Design the loose valve member that shuts two water ports in turn, several times a second, and so drives a pool cleaner in jolts. It rests without a pin in a notch of 5.75 mm radius. From there two flat ASA seats diverge, each 22 degrees off the middle. The port in each seat runs from the notch to 68 mm away and is up to 30 mm wide. Guide ribs stand 36 mm apart, and a retaining frame crosses the middle 85.5 mm from the notch's centre. Suction of 12 kPa presses it onto a port with about 20 N. It works for years in chlorinated water, which may swell it, and passes sand. Yearly need: 30,000.

It has to strike hard plastic without breaking it and seal on a flat ledge, so I choose TPU, injection moulded. A 25 degree wedge between seats 44 degrees apart swings about 19 degrees.

The apex has a 5.5 mm radius, 0.25 mm under the notch. The heel is an arc of 84.5 mm about the apex's centre, 1 mm short of the frame, and the width is 35 mm, 0.5 mm clear of the ribs on each side. Those gaps leave room for swelling.

A solid wedge would be thick and slow to mould. I pocket both flanks down to a wavy web 6.5 mm thick. The two cheeks are 8 mm wide, so they cover the port's edges and land on the ledges outside. The pockets end 72.5 mm from the apex's centre, beyond the port, so the heel closes the far end. Six dimples, 9 mm deep, core out the 12 mm heel.

The part in build123d (millimetres):

```python
"""Hammer. Two triangular cheeks, a wavy web and a curved end with six dimples; it rocks about y."""

import functools
from math import asin, cos, degrees, radians, sin
from build123d import *

DRAFT = 1
FINE_DRAFT = 0.6
HAMMER_LENGTH, HAMMER_WIDTH, HAMMER_WEDGE, APEX_R = 90, 35, 25, 5.5
HAMMER_R = HAMMER_LENGTH - APEX_R
CHEEK, HAMMER_WEB, WEB_WAVE, HAMMER_END = 8, 6.5, 2, 12
DIMPLE_D, DIMPLE_DEPTH, DIMPLE_PITCH = 9.5, 9, (13.5, 14)


def sind(a):
    return sin(radians(a))


def cosd(a):
    return cos(radians(a))


def polar(r, a):
    return r * cosd(a), r * sind(a)


@functools.cache
def hammer_dimples():
    with BuildPart() as part:
        with BuildSketch(Plane.YZ.offset(-HAMMER_R + DIMPLE_DEPTH)):
            with GridLocations(DIMPLE_PITCH[1], DIMPLE_PITCH[0], 2, 3):
                Circle(DIMPLE_D / 2 - 0.2)
        extrude(amount=-2 * DIMPLE_DEPTH, taper=-DRAFT)
    return part.part


half = HAMMER_WEDGE / 2
touch = polar(APEX_R, 90 - half)
heel = polar(HAMMER_R, 180 - half - degrees(asin(APEX_R / HAMMER_R)))
with BuildPart() as part:
    with BuildSketch(Plane.XZ):
        with BuildLine():
            ThreePointArc((touch[0], -touch[1]), (APEX_R, 0), touch)
            Line(touch, heel)
            ThreePointArc(heel, (-HAMMER_R, 0), (heel[0], -heel[1]))
            Line((heel[0], -heel[1]), (touch[0], -touch[1]))
        make_face()
    extrude(amount=HAMMER_WIDTH, both=True)
    with BuildSketch(Plane.XY):
        Rectangle(4 * HAMMER_R, HAMMER_WIDTH)
    extrude(amount=HAMMER_WIDTH, both=True, taper=FINE_DRAFT, mode=Mode.INTERSECT)
    # A pocket in each flank, down to the web
    length = HAMMER_R - HAMMER_END
    with BuildPart(mode=Mode.SUBTRACT):
        with BuildSketch():
            with Locations((-length / 2 - 1, 0)):
                RectangleRounded(length - 2, HAMMER_WIDTH - 2 * CHEEK, 2)
        extrude(amount=HAMMER_WIDTH, both=True, taper=-FINE_DRAFT)
        with BuildSketch(Plane.XZ):
            with BuildLine():
                crests = [(-k * HAMMER_R / 8, WEB_WAVE * (-1) ** k / 2) for k in range(9)]
                upper = Spline(*((x, z + HAMMER_WEB / 2) for x, z in crests))
                lower = Spline(*((x, z - HAMMER_WEB / 2) for x, z in crests))
                Line(upper @ 0, lower @ 0)
                Line(upper @ 1, lower @ 1)
            make_face()
        extrude(amount=HAMMER_WIDTH, both=True, mode=Mode.SUBTRACT)
    add(hammer_dimples(), mode=Mode.SUBTRACT)

result = part.part
```
